Please design the top and front of a checkweigher's low base, which reaches forward from an upright column. Water from the daily hosing must run off it to the front and must not get inside.

The datum is the foot of the base's front face, on the middle plane. The front face is 100 mm high. The top rises from there to 250 where it meets the column, 495 further back. The side walls' inside faces are at ±247.0, and they stand higher than the top. Two lengthwise ribs support the top from below at ±150. Foot bosses of 38.1 diameter stand upright at both front corners, with their axes at ±250 in the plane of the front face; they are 70 high, with domed tops.

At its lowest setting, the conveyor carrier lands on the top with two bars, about 340 N each (an estimate). They touch down right in front of the column, 1.5 to 9.5 from the side walls. Quantity: 300 a year.

Water has to leave this surface by itself, and a rise of 150 mm over 495 gives it a slope of 17°. Top and front face are one sheet with a single bend, so there is no seam at the edge over which the water runs.

The sheet is 304 stainless, 3.04 mm thick, laser-cut and bent. That is enough for the carrier's 340 N a side, because the bars land beside the welds to side wall and column, where the sheet can hardly bend. Elsewhere the ribs leave at most 297 mm unsupported.

The rear edge is cut square to the slope. Its lower corner touches the column and its upper one stays 0.9 mm short, which leaves a groove for the weld. Notches 16 wide and 70 high let the foot bosses into the front corners. The free edge under the toe is broken by 0.3 mm, since hands reach it; the other edges are welded.

CAD program (build123d, mm):

```python
"""Base deck. The origin lies on the middle plane, level with the front face's foot and 195 behind the face; +x points to the column, z up."""

from itertools import pairwise
from build123d import *

Z = Vector(0, 0, 1)
SIDES = (1, -1)
SHEET = 3.04
BRUSHED_EDGE = 0.3  # brushed off the cut edges that a hand meets
HALF_W = 250
INNER_W = HALF_W - SHEET
TOE_X = -195
FRONT_X = 300
TOE_H, HEEL_H = 100, 250
BASE_SLOPE = Vector(FRONT_X - TOE_X, 0, HEEL_H - TOE_H).normalized()
BOSS_D = 38.1
BOSS_OVER = 70
BOSS_DOME = 16


def x_plane(x):
    """Sketches in (y, z); extrudes toward +x."""
    return Plane.YZ.offset(x)


def outline(plane, corners):
    """A closed sketch through corners (u, v) or (u, v, radius)."""
    points = [corner[:2] for corner in corners]
    if sum(a[0] * b[1] - a[1] * b[0] for a, b in pairwise(points + points[:1])) < 0:
        points.reverse()
    with BuildSketch(plane) as sketch:
        Polygon(*points, align=None)
        for u, v, *radius in corners:
            if radius:
                fillet(sketch.vertices().sort_by_distance((u, v, 0))[0], radius[0])
    return sketch.sketch


def folded(plane, points, thickness, radius=None):
    """The section of a bent sheet: the points run along one face, with the metal on their left."""
    inside = radius or thickness
    face = [Vector(point) for point in points]
    lefts = [Z.cross(b - a).normalized() for a, b in pairwise(face)]
    near, far = [points[0]], [tuple(face[0] + lefts[0] * thickness)[:2]]
    for corner, (before, after) in zip(face[1:], pairwise(lefts)):
        opposite = corner + (before + after) * (thickness / (1 + before.dot(after)))
        turns_left = before.cross(after).Z > 0
        near.append((corner.X, corner.Y, inside + thickness * turns_left))
        far.append((opposite.X, opposite.Y, inside + thickness * (not turns_left)))
    return outline(plane, [*near, points[-1], tuple(face[-1] + lefts[-1] * thickness)[:2], *reversed(far)])


def cut_edges(sheet):
    """The edges in which the two sides of a flat or bent sheet end."""
    faces, beside = sheet.faces().sort_by(SortBy.AREA), {}
    for face in faces:
        for edge in face.edges():
            beside.setdefault(edge, []).append(face)
    sides, edges = list(faces[-2:]), ShapeList()
    for side in sides:
        for edge in side.edges():
            beyond = next(face for face in beside[edge] if face != side)
            if beyond.normal_at(edge @ 0.5).get_angle(side.normal_at(edge @ 0.5)) > 30:
                edges.append(edge)
            elif beyond not in sides:
                sides.append(beyond)
    return edges


def break_edges(edges, size):
    """A size of 0 leaves them square, as they come off the laser."""
    if size:
        chamfer(edges, size)


def boss_notch(plane, u):
    half = BOSS_D / 2 + 0.1
    return outline(plane, [(u - half, -1), (u + half, -1), (u + half, BOSS_OVER, BOSS_DOME), (u - half, BOSS_OVER, BOSS_DOME)])


edge_break = BRUSHED_EDGE

end = Vector(FRONT_X, 0, HEEL_H) - BASE_SLOPE * (SHEET * BASE_SLOPE.Z / BASE_SLOPE.X)
with BuildPart() as deck:
    extrude(folded(Plane.XZ, [(end.X, end.Z), (TOE_X, TOE_H), (TOE_X, 0)], SHEET), INNER_W, both=True)
    break_edges(cut_edges(deck).group_by(Axis.Z)[0], edge_break)  # under the toe; the other edges are welded
    for side in SIDES:
        extrude(boss_notch(x_plane(TOE_X), side * HALF_W), SHEET, mode=Mode.SUBTRACT)

result = deck.part
```
